Close the upper end of an air cylinder and let a rod out through it. Zero is the barrel's end face, up positive. The barrel is 304 stainless, 122 mm outside and 110 mm inside, and the joint is permanent.

The rod is 19.9 mm and travels 32 mm up and 6 mm down. It needs guiding, sealing and wiping, because the outside is hosed down.

Inside, a spring plate 109 mm across comes to rest against your part at -4. Its flat rim reaches out to 108 mm. It has a 47 mm well round the rod, in which a 28 mm collar on the rod rises to -14 at full stroke; stay clear of it.

The plate can press up with 7.7 kN. At other times the space holds air at 8 bar. Keep whatever stands above the barrel under 15 mm, as headroom is short.

The cap is 304, turned from bar, so that it welds to the barrel. A 109.9 mm spigot, 4 mm long, centres it, and the 122 mm flange meets the barrel's end.

Guide, seal and scraper need 24 mm of length, more than the height allowed outside. A 36 mm boss therefore reaches down into the plate's well, to -13, and clears the collar by 1 mm. From the top, the boss holds a snap-in scraper, an O-ring of 3 mm cord and a pocket for a 10 mm guide bush, held by a small lip.

Between boss and rim the underside is hollowed to leave a 6 mm wall. Taken as a clamped disc 100 mm across, it sees 0.75 x 0.8 x 50² / 6² = 42 MPa at 8 bar. The plate bears on the rim outside 100 mm, close to the barrel wall, so its 7.7 kN hardly bends the thin part.

The cap stands 11 mm above the barrel.

The part in CadQuery (millimetres):

```python
"""End cap."""

import cadquery as cq

FIT = 0.1
LOOSE = 0.5
EDGE = 0.5
BUSH_WALL = 2
BUSH_L = 10
SCRAPER_WALL = 4
SCRAPER_T = 4
SCRAPER_LIP = 1
BARREL_D = 122
CAP_H = 11
CAP_R = 10
TOP_ROD_D = 20
HEAD_BORE = 110
CAP_WALL, CAP_SPIGOT, CAP_HOLLOW, CAP_BOSS = 6, 4, 100, 36
COVER_H = 22
COVER_SPIGOT = 2
GLAND_L, GLAND_SEAL, GLAND_BUSH, BUSH_LIP = COVER_H + COVER_SPIGOT, 8.5, 12.5, 0.5
O_GROOVE = {2.4: (2, 3.2), 3: (2.6, 3.8)}  # cord: the height it is squeezed to, and its groove's width


def recess(body, d1, d2, z1, z2):
    """Cuts a groove between two diameters and two heights, or a bore if one diameter is 0."""
    ring = (
        cq.Workplane("XZ")
        .polyline([(d1 / 2, z1), (d2 / 2, z1), (d2 / 2, z2), (d1 / 2, z2)])
        .close()
        .revolve(360, (0, 0), (0, 1))
    )
    return body.cut(ring)


def o_groove(body, d, z, cord):
    """The groove of an O-ring that seals on a rod that slides in d."""
    depth, width = O_GROOVE[cord]
    return recess(body, d, d - FIT + 2 * depth, z - width / 2, z + width / 2)


def scraper_groove(body, d, face, way):
    body = recess(body, 0, d + 2 * (SCRAPER_WALL - SCRAPER_LIP), face, face + way * SCRAPER_LIP)
    return recess(body, 0, d + 2 * SCRAPER_WALL, face + way * SCRAPER_LIP, face + way * (SCRAPER_LIP + SCRAPER_T))


def gland(body, d, face, way):
    """A rod's passage through a cylinder end, from its outer face: scraper, O-ring, and a bush behind a lip."""
    bush = face + way * GLAND_BUSH
    body = recess(body, 0, d + LOOSE, face, bush)
    body = scraper_groove(body, d, face, way)
    body = o_groove(body, d, face + way * GLAND_SEAL, 3)
    body = recess(body, 0, d + 2 * BUSH_WALL, bush, bush + way * BUSH_L)
    return recess(body, 0, d + 2 * (BUSH_WALL - BUSH_LIP), bush, face + way * GLAND_L)


boss = CAP_H - GLAND_L
plate = cq.Workplane("XY").circle(BARREL_D / 2).extrude(CAP_H).edges(">Z").fillet(CAP_R)
spigot = cq.Workplane("XY").circle((HEAD_BORE - FIT) / 2).extrude(-CAP_SPIGOT).edges("<Z").chamfer(EDGE)
rod_boss = cq.Workplane("XY").circle(CAP_BOSS / 2).extrude(boss).edges("<Z").chamfer(EDGE)

cap = plate.union(spigot).union(rod_boss)
cap = recess(cap, CAP_BOSS, CAP_HOLLOW, -CAP_SPIGOT, CAP_H - CAP_WALL)
cap = gland(cap, TOP_ROD_D, CAP_H, -1)

result = cap
```
